A small pinion on top of a steel plate reads the steering angle of a vehicle's drive wheel. Its shaft passes down through the plate to a magnetic sensor, and this housing carries both. Heights are from the plate's underside, up positive.

- Plate: a 40 mm seat, 8.5 mm deep, and four M5 screws from above on a 52 mm circle, 45° off the line to the steering axis.
- Shaft: two ball bearings, 15 x 24 x 5 mm, from -5 to 0 and from 3 to 8 mm.
- Sensor: 38 mm across, 7 mm thick, its face at -8 mm, with two M2.5 screws on a 32 mm circle and a 2 mm plug on its back.
- Cable: leaves sideways, toward the steering axis, through an M8 x 0.75 gland at -13.5 mm.
- The sensor goes in from below, and the opening must then be closed by a flat cover.
- Dust and splashes; loads are only the tooth forces of a reading pinion.
- 400 a year.

Bearings, plate seat and sensor must share one axis, so the can is a single turned piece. 6061 aluminium machines quickly and needs no paint here.

A neck of 39.96 mm centres it in the plate's seat. The upper bearing sits inside that neck, which puts it close under the pinion. Between the two bearing seats a 3 mm waist, 21 mm across, gives each outer ring a shoulder.

Below them a room 41 mm wide takes the sensor against its ceiling, and leaves 4.5 mm behind it for the plug. The outside is 66 mm, so the wall is thick enough for the M5 threads from above and three M3 threads for the cover from below, all on the 52 mm circle. The cover lies in a 3 mm recess, flush with the rim.

The gland needs a flat face to seal on, so a 14 mm spot is milled into the round wall before the thread is cut.

CAD program (CadQuery, mm):

```python
"""Sensor can.

z is the height above the floor: the plate's underside, from which the brief measures, lies at z = 216.
The steering axis lies toward +x.
"""

import math
import cadquery as cq


def at_angle(radius, angle, centre=(0, 0)):
    return (centre[0] + radius * math.cos(math.radians(angle)), centre[1] + radius * math.sin(math.radians(angle)))


def polar(diameter, count, start=0, centre=(0, 0)):
    return [at_angle(diameter / 2, start + k * 360 / count, centre) for k in range(count)]


PILOT_PLAY = 0.04
PITCH = {2.5: 0.45, 3: 0.5, 4: 0.7, 5: 0.8, 6: 1, 8: 1.25}  # ISO 261 coarse
TAP_DRILL = {2.5: 2.05, 3: 2.5, 4: 3.3, 5: 4.2, 6: 5, 8: 6.8}
RUN_OUT = 3  # pitches of drilled hole under a blind thread
GLAND_D, GLAND_PITCH = 8, 0.75  # fine thread of the cable glands
B6802 = (15, 24, 5)
PLATE_LOW = 216
UNIT_PILOT = 40
UNIT_PCD = 52
UNIT_THREAD = 12
CAN_HOLES = polar(UNIT_PCD, 4, 45)
CAN_D, CAN_LOW = 66, 193.5
CAN_NECK_TOP = 224
CAN_ROOM_D, CAN_CEILING, CAN_WAIST_D = 41, 208, 21
CAN_BEARINGS_Z = (211, 219)
LID_D = 61
LID_T = 3
LID_HOLES = polar(UNIT_PCD, 3, 60)
LID_THREAD = 6.5
CAN_GLAND_Z, CAN_GLAND_THREAD, CAN_FLAT, FLAT_D = 202.5, 7, 32.3, 14
SENSOR_HOLES_IN_CAN = polar(32, 2, 90)
SENSOR_THREAD = 6
SENSOR_CAN = [(CAN_ROOM_D, CAN_LOW + LID_T), (LID_D, CAN_LOW + LID_T), (LID_D, CAN_LOW, 0.3), (CAN_D, CAN_LOW, 0.5), (CAN_D, PLATE_LOW, 0.4),
              (UNIT_PILOT - PILOT_PLAY, PLATE_LOW), (UNIT_PILOT - PILOT_PLAY, CAN_NECK_TOP, 0.8), (B6802[1], CAN_NECK_TOP, 0.4),
              (B6802[1], CAN_BEARINGS_Z[1]), (CAN_WAIST_D, CAN_BEARINGS_Z[1]), (CAN_WAIST_D, CAN_BEARINGS_Z[0] + B6802[2]),
              (B6802[1], CAN_BEARINGS_Z[0] + B6802[2]), (B6802[1], CAN_CEILING, 0.4), (CAN_ROOM_D, CAN_CEILING)]
UP, DOWN = 1, -1


def broken(corners):
    """The outline (radius, z) of a turned piece, with its chamfers."""
    points, out = [cq.Vector(c[0] / 2, c[1]) for c in corners], []
    for k, corner in enumerate(corners):
        here, near = points[k], (points[k - 1], points[(k + 1) % len(points)])
        out += [here + (p - here).normalized() * corner[2] for p in near] if len(corner) > 2 else [here]
    return [(p.x, p.y) for p in out]


def drilled(points, z, diameter, depth, way):
    return cq.Workplane("XY", origin=(0, 0, z)).pushPoints(points).circle(diameter / 2).extrude(way * depth)


def tapped(points, z, size, depth, way):
    """The threaded holes and the tap drill's run-out beyond them, going up or down from z."""
    thread = drilled(points, z, size, depth, way)
    return thread.union(drilled(points, z, TAP_DRILL[size], depth + RUN_OUT * PITCH[size], way))


can = (
    cq.Workplane("XZ")
    .polyline(broken(SENSOR_CAN))
    .close()
    .revolve(360, (0, 0), (0, 1))
    .cut(tapped(CAN_HOLES, PLATE_LOW, 5, UNIT_THREAD, DOWN))
    .cut(tapped(LID_HOLES, CAN_LOW + LID_T, 3, LID_THREAD, UP))
    .cut(tapped(SENSOR_HOLES_IN_CAN, CAN_CEILING, 2.5, SENSOR_THREAD, UP))
)

gland = cq.Plane(origin=(CAN_FLAT, 0, CAN_GLAND_Z), xDir=(0, 1, 0), normal=(1, 0, 0))
can = (
    can
    .cut(cq.Workplane(gland).circle(FLAT_D / 2).extrude(2))
    .cut(cq.Workplane(gland).circle(GLAND_D / 2).extrude(-CAN_GLAND_THREAD))
    .cut(cq.Workplane(gland).circle((GLAND_D - GLAND_PITCH) / 2).extrude(-(CAN_FLAT - CAN_ROOM_D / 2 + 1)))
)

result = can
```
